Design the outer pressure wall of a vertical multistage pump. Water that has passed the stages comes down inside it, 140 m³/h, round a stack 240 mm across.

The wall stands between two castings. Each has a seat 302.2 mm in bore and 18 mm deep, and the seats' ledges are 779 mm apart. Measured from its ledge, each seat has an O-ring groove from 7.6 to 12.4 mm, 308.4 mm across its floor, with a ring of 4 mm cord. The O-rings seal on your part's outside, and the castings are pushed on over its ends.

Inside pressure is up to 25 bar. Staybolts press the castings onto both ends; count on 179 kN, the force with which the water lifts the upper casting. The staybolts leave a circle 360 mm across free.

The water is clean, up to 80 °C and sometimes chlorinated. The hoist's limit makes weight matter. 1,500 a year.

Weight counts here, and a plain tube under inside pressure needs little wall. I roll it from 4 mm sheet and weld one seam. Because of the chlorine the sheet is 316.

A rolled tube is neither round nor smooth enough for an O-ring, so the last 18 mm at each end are turned to 302 mm. That leaves 0.1 mm radial play in the seats and a wall of 3.5 mm. Hoop stress there is 2.5 × 147.5 / 3.5 = 105 MPa.

Each end tapers to 300 mm across over 3 mm. The O-ring's inside lies at 308.4 − 2 × 4 = 300.4 mm, so the end slips under it without cutting it. The end face that is left has 2,340 mm², and 179 kN presses on it with 77 MPa.

The bore of 295 mm leaves 23,100 mm² round the stack, where the water comes down at 0.0389 / 0.0231 = 1.7 m/s.

The part in build123d (millimetres):

```python
"""Sleeve."""

import math
from build123d import *

SEAT_DEPTH = 18
SLEEVE_R = 151.5
SLEEVE_L = 779
SLEEVE_T = 4
SLEEVE_LAND_R = 151


def rounded(points):
    """For each corner of a closed line its point, or the start, middle and end of its arc."""
    spots, result = [Vector(*point[:2]) for point in points], []
    for k, (spot, (_, _, *radius)) in enumerate(zip(spots, points)):
        if not any(radius):
            result.append([spot])
            continue
        back, ahead = ((spots[(k + step) % len(spots)] - spot).normalized() for step in (-1, 1))
        half = math.radians(back.get_angle(ahead)) / 2
        reach, bow = radius[0] / math.tan(half), radius[0] / math.sin(half) - radius[0]
        result.append([spot + back * reach, spot + (back + ahead).normalized() * bow, spot + ahead * reach])
    return result


def outline(*points, on=Plane.XZ):
    bends = rounded(points)
    with BuildSketch(on) as sketch:
        make_face([*[Edge.make_three_point_arc(*bend) for bend in bends if bend[1:]],
                   *[Edge.make_line(a[-1], b[0]) for a, b in zip(bends, [*bends[1:], bends[0]]) if (a[-1] - b[0]).length > 1e-6]])
    return sketch.sketch


end = [(SLEEVE_R - SLEEVE_T, 0), (SLEEVE_LAND_R - 1, 0), (SLEEVE_LAND_R, 3), (SLEEVE_LAND_R, SEAT_DEPTH), (SLEEVE_R, SEAT_DEPTH + 1)]
with BuildPart() as sleeve:
    revolve(outline(*end, *[(r, SLEEVE_L - z) for r, z in end[::-1]]), Axis.Z)

result = sleeve.part
```
